Job: carry three soft bristle arms under a floor robot and keep hair away from the shaft that turns them. The customer changes it with a screwdriver. Volume: 200,000 a year.

Heights are measured from the floor of a round well in the robot's belly, toward the ground.

- The well is 29.4 mm in diameter and 2.2 mm deep, then widens into a shallow dish. The ground is at 16.
- The shaft stands on the well's axis: 5.7 mm round with flats 4.5 mm apart, from 0.5 to 4.3. A 2.2 x 6.5 mm screw, head 4.2 mm wide and 1.8 mm high, enters its end by 5 mm.
- The arms are of thermoplastic elastomer, moulded on to this part afterwards. They are 6.6 mm wide, 120° apart, start at 10.4 mm radius and leave at height 2.8 or more. A ring of the same elastomer joins them inside.
- Torque 0.08 N m at standstill. Wet dirt and hair.

The elastomer has to stay on the hub, and there are common grades that bond to polypropylene. PP is also cheap and does not mind wet dirt. The hub is the first shot and the arms are the second.

It is a hollow dome, 27 mm across and 8.2 mm high, with its skirt 0.8 mm above the well's floor. The skirt dips 1.4 mm into the well with 1.2 mm of gap all round, so hair has no straight way to the shaft. The hollow also takes the ring that ties the arms together.

Three notches, 6.6 mm wide, let the arms out through the dome. They start 2 mm above the skirt's edge, so the skirt stays a closed ring.

The bore has flats 4.6 mm apart, which carry the torque. Above it, a seat 1.5 mm thick lies under the screw's head, and that leaves the 5 mm of thread asked for. The head sits in a recess 3.2 mm deep, out of the dirt's way.

CAD program (CadQuery, mm):

```python
"""Brush hub. z points to the ground and starts at the skirt's edge, 0.8 mm above the well's floor."""

import math
import cadquery as cq

DRAFT = 0.6
SMALL_CLEAR = 2.5
SHAFT_D = 6
SHAFT_FLATS = 4.5
BRUSH_D = 27
BRUSH_H = 8.2
ARM_ROOT = (10.4, 2)
ARM_END = (23.5, 8.1)
ARM_W = 6.6
BRUSH_SEAT = 3.5


def flatted(d, flats, z0, z1):
    """A drafted shaft with two flats, narrower at z1."""
    base = cq.Workplane("XY", origin=(0, 0, z0))
    shaft = base.circle(d / 2).extrude(z1 - z0, taper=DRAFT)
    return shaft.intersect(base.rect(flats, d + 1).extrude(z1 - z0, taper=DRAFT))


def arm_plan(end):
    """An arm's drafted flanks and end."""
    return (
        cq.Workplane("XY", origin=(0, 0, ARM_END[1] - 8))
        .center(end / 2, 0)
        .rect(end, ARM_W)
        .extrude(16, taper=DRAFT)
    )


def arm_notch():
    """Where an arm passes through the dome, over its skirt."""
    x, z = ARM_ROOT
    lean = (BRUSH_H - z) * math.tan(math.radians(DRAFT))
    root = (
        cq.Workplane("XZ")
        .polyline([(x, z), (BRUSH_D, z), (BRUSH_D, BRUSH_H), (x - lean, BRUSH_H)])
        .close()
        .extrude(ARM_W, both=True)
    )
    return arm_plan(ARM_END[0]).intersect(root)


def brush_dome():
    r = BRUSH_D / 2
    return (
        cq.Workplane("XZ")
        .moveTo(r - 0.05, 2.2)
        .lineTo(r, 0)
        .lineTo(r - 1.5, 0)
        .lineTo(r - 1.55, 1.8)
        .radiusArc((6, BRUSH_H - 1.9), -14)
        .lineTo(5.9, BRUSH_SEAT)
        .lineTo(4.5, BRUSH_SEAT - 0.8)
        .lineTo(4.4, -0.2)
        .lineTo(0, -0.2)
        .lineTo(0, BRUSH_SEAT + 1.5)
        .lineTo(4.3, BRUSH_SEAT + 1.5)
        .lineTo(4.4, BRUSH_H)
        .lineTo(5.4, BRUSH_H)
        .radiusArc((r - 0.05, 2.2), 15)
        .close()
        .revolve(360, (0, 0, 0), (0, 1, 0))
    )


def make_brush_hub():
    hub = (
        brush_dome()
        .cut(flatted(SHAFT_D - 0.2, SHAFT_FLATS + 0.1, -0.3, BRUSH_SEAT))
        .cut(cq.Workplane("XY").circle(SMALL_CLEAR / 2).extrude(BRUSH_H))
    )
    notch = arm_notch()
    for a in (0, 120, 240):
        hub = hub.cut(notch.rotate((0, 0, 0), (0, 0, 1), a))
    return hub


result = make_brush_hub()
```
